This is the right-hand wall of the bed that carries a boring machine's guides. Lengths run from the front end plate, heights from the stand's top.
- End plates 618 mm apart, and a deck whose underside is 112 mm up. All become one permanent frame; the wall's outer face is flush with the deck's edge.
- Stand: a flat flange reaches 47 mm outside the deck's edge. Its 9 mm holes for M8 lie 25 mm outside that edge, at 60 and 560 mm.
- A speed knob, 11 mm across, sits 75 mm inside the deck's edge, at 435 mm and 49 mm up. Fingers must reach it from outside.
- Hose clips, 20 mm square, stick to the inner face 18 mm up, at 150, 275, 400 and 525 mm.
- Load: half of 160 kg.
- 300 a year, for dusty shops.

S235 sheet suits a wall that is welded to its neighbours, and laser and brake make it without tooling at 300 a year. It is powder coated with the finished bed.

The wall is 618 mm long and 112 mm high, so it fills the space between the end plates and carries the deck on its top edge. Its share of the weight, 80 kg or about 785 N, runs straight down the 3.42 mm sheet.

The foot folds outward by 47 mm, flush with the stand's edge. Its two bolts are then in the open, 25 mm from the wall, where a spanner can turn them. The foot's outer corners are rounded to 12 mm.

An opening 100 mm long and 70 mm high, centred at 435 mm and 67 mm up, takes the hand to the speed knob. Through a 50 mm hole finger and thumb would go only about 60 mm before the hand jams, and the knob starts 75 mm in, so they would fall some 15 mm short. The opening ends 4 mm above the hose clip at 400 mm, and its edges are rounded off so that they don't cut the hand. Above it 10 mm of wall is left. Of the 785 N, spread along the wall, 127 N lands on that strip and bends it, even without the deck's help, to only about 28 N/mm², where S235 yields at 235.

The opening needs a screwed cover, taken off only with the air hose uncoupled, which also lets out the trapped air, because the feed cylinder's rod moves behind it. A new speed is tried with the cover back on. Two M5 threads in the wall, at 377 and 493 mm and 67 mm up, take the cover's screws, and are plugged while the bed is coated. The cover is a piece of its own and is asked of the designer of the machine's guards: 2 mm steel sheet, 130 mm long and 86 mm high, with two 5.5 mm holes 116 mm apart for M5x8 screws, and marked to uncouple the air hose first.

The part in CadQuery (millimetres):

```python
"""Right bed side."""

import cadquery as cq

CLEAR = {4: 4.5, 5: 5.5, 6: 6.6, 8: 9, 10: 11, 14: 14.5}
STAND_L = 620
STAND_W = 380
FLANGE_BOLT_Y = 168
BED_BOLT_X = (-250, 250)
BED_L = 618
BED_W = 286
BED_T = 3.42
DECK_H = 120
DECK_T = 7.94
BED_SIDE_H = DECK_H - DECK_T
BED_FOOT = (STAND_W - BED_W) / 2
BED_FOOT_R = 12
ACCESS_X, ACCESS_H = 435, 67
ACCESS_SIZE, ACCESS_R = (100, 70), 10  # takes a hand to the speed knob
COVER_SCREW_X, COVER_TAP_D = 58, 4.2  # to each side of the opening's centre; drilled for M5

t, foot, height = BED_T, BED_FOOT, BED_SIDE_H

wall = (
    cq.Workplane("YZ")
    .moveTo(t, height)
    .lineTo(t, 2 * t)
    .tangentArcPoint((-t, 0), relative=False)
    .lineTo(-foot, 0)
    .lineTo(-foot, t)
    .lineTo(-t, t)
    .tangentArcPoint((0, 2 * t), relative=False)
    .lineTo(0, height)
    .close()
    .extrude(BED_L)
    .edges("|Z and <Y")
    .fillet(BED_FOOT_R)
)

bolt_holes = (
    cq.Workplane("XY")
    .pushPoints([(STAND_L / 2 + x, BED_W / 2 - FLANGE_BOLT_Y) for x in BED_BOLT_X])
    .circle(CLEAR[8] / 2)
    .extrude(t)
)
access_opening = (
    cq.Workplane("XZ")
    .center(ACCESS_X, ACCESS_H)
    .rect(*ACCESS_SIZE)
    .extrude(-t)
    .edges("|Y")
    .fillet(ACCESS_R)
)
cover_taps = (  # tapped M5 for the opening's cover
    cq.Workplane("XZ")
    .center(ACCESS_X, ACCESS_H)
    .pushPoints([(-COVER_SCREW_X, 0), (COVER_SCREW_X, 0)])
    .circle(COVER_TAP_D / 2)
    .extrude(-t)
)

result = wall.cut(bolt_holes).cut(access_opening).cut(cover_taps)
```
